An aluminium piston must not scrape along its steel tube. This ring sits in a groove round the piston and does the sliding.

- Tube: 32 mm bore, honed stainless, lightly greased.
- Piston: 31.6 mm across, in one piece where the ring goes. Its groove is 4 mm wide with a 28.94 mm root.
- The ring has to be fitted over the piston's rim by hand and must then stay in the groove.
- Side load: about 5 N, the weight of rod and piston; the machine guides the load itself.
- Speed up to 500 mm/s, -10 to 60 °C.
- A separate seal holds the pressure.

Needed: 2000 a year.

Five newtons on a ring this size is almost nothing, so low friction and easy fitting decide the design. Acetal slides well on honed stainless steel and is springy enough to open.

The ring is 1.5 mm thick and 31.94 mm outside. It stands 0.17 mm proud of the piston and leaves 0.06 mm of play in the tube, so the aluminium stays clear. At 3.8 mm wide it moves freely in the 4 mm groove.

A 2 mm slit lets it spring over the rim. Opening from 28.94 to 31.6 mm inside bends it by only about 0.4 % on average. The slit also takes up growth in the heat, roughly 0.4 mm round the circumference for 40 degrees. Air can pass through it, which is harmless because the seal is elsewhere.

It is turned from rod, parted off and slit.

The part in CadQuery (millimetres):

```python
"""Wear ring 32."""

import cadquery as cq

RUN_PLAY = 0.06  # off a shaft that slides in a bush
WEAR_T = 1.5
WEAR_W = 3.8
WEAR_SLIT = 2

bore = 32
wear_root = bore - RUN_PLAY - 2 * WEAR_T

wear_ring = (
    cq.Workplane("XY")
    .circle(wear_root / 2 + WEAR_T)
    .circle(wear_root / 2)
    .extrude(WEAR_W)
)
slit = cq.Workplane("XY").center(0, bore / 2).rect(WEAR_SLIT, bore).extrude(WEAR_W)

result = wear_ring.cut(slit)
```
